Grip is the job: this tyre drives a small robot vacuum over hard floors, carpet and 12 mm door thresholds, forwards and backwards.

It goes on a plastic rim of 50.6 mm diameter, from the outer face, by hand and without glue. At the wheel's middle plane the rim has a barb 0.7 mm high, square toward the gearbox and ramped toward the outer face. The rim's edge lies 6 mm outboard of that plane. It has twelve notches 3 mm deep, 4.6 mm wide at the mouth and 3 mm at the floor.

The axle should ride about 31 mm above the floor. A fender curves over the tyre at 32.5 mm radius. Its side plate is 8.5 mm inboard of the middle plane, and its open edge 8 mm outboard.

The wheel carries 11 N in use and 61 N with someone leaning on the vacuum. Stall torque is 0.56 N m. Yearly need: 200,000.

Natural rubber of 50 Shore A grips smooth floors and stretches over the barb without tearing. The tyre is 61 mm across and 15 mm wide as moulded, and its tread grows to about 30.9 mm radius on the rim. That leaves 1.6 mm to the fender.

The bore is 2.2 % under the rim. I estimate that this presses the tyre on with only about 17 N in all, while a stall needs 0.56 / 0.0253 = 22 N at the rim, so friction can't be trusted. Twelve flared teeth under a 1.5 mm lip engage the rim's notches and carry the torque. The lip stops on the rim's edge just as the barb snaps into its groove.

For thresholds the tread has two rows of 24 lugs. They are half a pitch apart, so an edge meets a lug every 4 mm. The gaps are 2.3 mm deep in the middle and about 3.5 mm at the shoulders. The mould parts between the rows, and the finished tyre is stretched off its core.

The model, in build123d:

```python
"""Tyre. Two rows of lugs, half a pitch apart. It goes on mouth first, and snaps over the rim's barb as its lip meets the rim's edge."""

import math
from build123d import *

def polar(radius, angle, origin=(0, 0)):
    return origin[0] + radius * math.cos(math.radians(angle)), origin[1] + radius * math.sin(math.radians(angle))


def lean(height, angle):
    """How far a drafted side leans over a height."""
    return abs(height) * math.tan(math.radians(angle))


INSIDE_R = 0.5
LEAD_IN = 0.3
AXLE_AT = (0, 0)
TYRE_R = 30.5
TYRE_W = 15
LUGS = 24
LUG_TIP = 2.5
NOTCH_ROOT, SHOULDER_ROOT, SHOULDER_W, NOTCH_FLOOR = 28.2, 27, 2.5, 2.4
RIM_R = 25.3
BEAD_H, BEAD_LAND, BEAD_RAMP = 0.7, 1.2, 2.5  # the barb round the rim that keeps the tyre on
TYRE_LEAD_IN = 0.5
TYRE_LIP_T, TYRE_LIP_R = 1.5, 23.2  # stops on the rim's edge
KEYS, KEY_W, KEY_H, KEY_FLARE = 12, 3, 3, 15  # teeth under the lip, in notches of the rim's edge
TYRE_STRETCH = 0.022  # the bore is drawn as moulded, under the rim; stretched on, the tread stands 0.4 further out


def level(z):
    return Plane.XY.offset(z)


def turned(profile, at=AXLE_AT, mode=Mode.ADD, rounded=()):
    """Revolves an outline of (radius, level) about an upright axis; rounded names the corners that get a fillet."""
    with BuildSketch(Plane.XZ, mode=Mode.PRIVATE) as section:
        with BuildLine():
            Polyline(*profile, close=True)
        make_face()
        if rounded:
            fillet([section.vertices().sort_by_distance(corner)[0] for corner in rounded], INSIDE_R)
    add(Pos(*at) * revolve(section.sketch, Axis.Z, mode=Mode.PRIVATE), mode=mode)


def rim_keys(inner_r, outer_r, mode):
    """The flared teeth under the tyre's lip, or their notches in the rim's edge: they clock the tyre and drive it"""
    with BuildSketch(Plane.YZ.offset(inner_r), mode=Mode.PRIVATE) as section:
        with Locations((0, TYRE_LIP_T - TYRE_W / 2)):
            Trapezoid(KEY_W + 2 * lean(KEY_H, KEY_FLARE), KEY_H, 90 - KEY_FLARE, align=(Align.CENTER, Align.MIN))
    key = extrude(section.sketch, amount=outer_r - inner_r, dir=(1, 0, 0), mode=Mode.PRIVATE)
    with PolarLocations(0, KEYS):
        add(key, mode=mode)


def bead_outline(radius):
    """The barb on the rim, or its groove in the tyre: a ramp toward the wheel's outer face, a land and a square back."""
    return [(radius, -BEAD_LAND - BEAD_RAMP), (radius + BEAD_H, -BEAD_LAND), (radius + BEAD_H, 0), (radius, 0)]


def notch_outline(root_r, z, narrower=0):
    """The gap between two lugs, on +X."""
    mouth_x, mouth_y = polar(TYRE_R, 180 / LUGS - math.degrees(LUG_TIP / 2 / TYRE_R))
    floor_y, foot_x = NOTCH_FLOOR / 2 - narrower, root_r + 0.5
    flare = (mouth_y - narrower - floor_y) / (mouth_x - foot_x)
    with BuildSketch(level(z)) as notch:
        with BuildLine():
            rim = [(TYRE_R + 0.5, side * (floor_y + flare * (TYRE_R + 0.5 - foot_x))) for side in (1, -1)]
            Polyline((foot_x, floor_y), *rim, (foot_x, -floor_y))
            ThreePointArc((foot_x, -floor_y), (root_r, 0), (foot_x, floor_y))
        make_face()
    return notch.sketch


side = TYRE_W / 2
bore_r, lip = RIM_R * (1 - TYRE_STRETCH), TYRE_LIP_T - side
with BuildPart() as tyre:
    turned([(TYRE_LIP_R, lip), (TYRE_LIP_R, -side), (TYRE_R - 0.1, -side), (TYRE_R, 0), (TYRE_R - 0.1, side), (bore_r + TYRE_LEAD_IN, side),
            (bore_r, side - 2 * TYRE_LEAD_IN), *reversed(bead_outline(bore_r)), (bore_r, lip)])
    rim_keys(TYRE_LIP_R + LEAD_IN, bore_r + LEAD_IN, Mode.ADD)
    for row, start in ((1, 180 / LUGS), (-1, 0)):
        sections = [notch_outline(SHOULDER_ROOT, row * side), notch_outline(NOTCH_ROOT - 0.2, row * (side - SHOULDER_W), 0.05),
                    notch_outline(NOTCH_ROOT, 0, 0.15)]
        notch = loft(sections, ruled=True, mode=Mode.PRIVATE)
        with PolarLocations(0, LUGS, start):
            add(notch, mode=Mode.SUBTRACT)

result = tyre.part
```
